A robot's left shoulder servo is held at its outer end by the chest wall; this part must hold its inner end and carry one side of the neck servo above it. Take x from the neck's turning axis toward the left, y rearward from that axis and z up from the shoulder axis. The shoulder servo's inner face is at x 31.5, with M2.5 threads at y ±15, z −11 and −28, and a 22 mm wide raised middle between them. The neck servo's lower face is at z 8, with M2.5 threads at x 15, y −6, 11 and 28, and a raised middle reaching x 11; a deck lies below at z −39. The shoulder stalls at 3.4 N m, use is indoors, and three parts are needed a year.

Two servo faces at right angles call for an angle bracket, and one bend in 1.5 mm 5052-H32 sheet makes it.

- The upright flange is 36 mm wide and lies on the shoulder servo's inner face. It ends 7 mm above the deck.
- A 23 mm slot, open at the bottom, clears the raised middle and leaves a leg at each side for the screws.
- If this bracket took the whole stall torque, its four screws, 17 mm from their common centre, would each see 3.4 / (4 × 0.017) = 50 N. The chest wall shares it.
- The top flange stops at x 11.5, 0.5 mm short of the neck servo's raised middle. It runs rearward to y 32 to reach the third screw.

With the neck servo screwed on top, the bracket closes a bridge between the two shoulders, so the set can be built on the bench.

The part in FreeCAD (millimetres):

```python
"""Left shoulder mount. An angle from the shoulder servo's inner flange to the lower one of the neck's pan servo.

Here z counts from the robot's hip axis, 187 mm below the shoulder axis.
"""

import FreeCAD as App
import Part
from FreeCAD import Vector

THIN = 1.5
CLEAR = {2: 2.2, 2.5: 2.7, 3: 3.3, 4: 4.3}
SMALL = dict(name="RX28", face=16, pad=22, disc=22, row=15, holes=(6, -11, -28))
PAD_ROOM = 0.5  # round the raised middle of a servo's face
SHOULDER_Z = 187
PAN_Z = 211
CHEST_WIDE = 130
WALL_X = CHEST_WIDE / 2 - THIN
PITCH_X = WALL_X - SMALL["face"]  # the shoulder pitch servo's middle
DECK_Z = 148
BRACKET_WIDE = 36
X = Vector(1, 0, 0)
Y = Vector(0, 1, 0)
Z = Vector(0, 0, 1)


def flange_holes(servo, rows):
    """Pairs of a flange's holes, by their row from the nose."""
    return [(s * servo["row"], servo["holes"][k]) for k in rows for s in (-1, 1)]


def holes(points, d, axis):
    """Drills through a sheet, from points on its lower face along axis."""
    return [Part.makeCylinder(d / 2, THIN + 2, p - axis, axis) for p in points]


def bend(corner, one, other, t):
    """The section of a square bend. Its inside faces meet at corner, and its flanges run off along one and other."""
    middle = corner + (one + other) * t
    diagonal = (one + other).normalize()
    a, b, c = [middle - d * (2 * t) for d in (one, diagonal, other)]
    d, e, f = [middle - d * t for d in (other, diagonal, one)]
    return Part.Face(Part.Wire([
        Part.Arc(a, b, c).toShape(),
        Part.LineSegment(c, d).toShape(),
        Part.Arc(d, e, f).toShape(),
        Part.LineSegment(f, a).toShape(),
    ]))


def notch(servo):
    """Half the width of the room that a bracket leaves for a servo's raised middle."""
    return servo["pad"] / 2 + PAD_ROOM


inside, under = PITCH_X - SMALL["face"] - THIN, PAN_Z - SMALL["face"] - THIN
slot = notch(SMALL)

foot = SHOULDER_Z + SMALL["holes"][2] - 4
side = Part.makeBox(THIN, BRACKET_WIDE, under - THIN - foot, Vector(inside, -BRACKET_WIDE / 2, foot))
side = side.makeFillet(2, [e for e in side.Edges
                           if abs(e.CenterOfMass.z - foot) < 0.01 and e.Length < THIN + 0.01])
slot_top = SHOULDER_Z - SMALL["disc"] / 2
room = Part.makeBox(THIN + 2, 2 * slot, slot_top - DECK_Z, Vector(inside - 1, -slot, DECK_Z))
room = room.makeFillet(1, [e for e in room.Edges
                           if abs(e.CenterOfMass.z - slot_top) < 0.01 and e.Length < THIN + 2.01])
side = side.cut(room)
for drill in holes([Vector(inside, x, SHOULDER_Z + y) for x, y in flange_holes(SMALL, (1, 2))], CLEAR[2.5], X):
    side = side.cut(drill)

corner = bend(Vector(inside, -BRACKET_WIDE / 2, under), X * -1, Z * -1, THIN).extrude(Y * BRACKET_WIDE)

top = Part.makeBox(inside - THIN - slot, 4 - SMALL["holes"][2] + BRACKET_WIDE / 2, THIN,
                   Vector(slot, -BRACKET_WIDE / 2, under))
top = top.makeFillet(2, [e for e in top.Edges
                         if abs(e.CenterOfMass.x - slot) < 0.01 and e.Length < THIN + 0.01])
for drill in holes([Vector(SMALL["row"], -y, under) for y in SMALL["holes"]], CLEAR[2.5], Z):
    top = top.cut(drill)

result = side.multiFuse([corner, top]).removeSplitter()
Part.show(result)
```
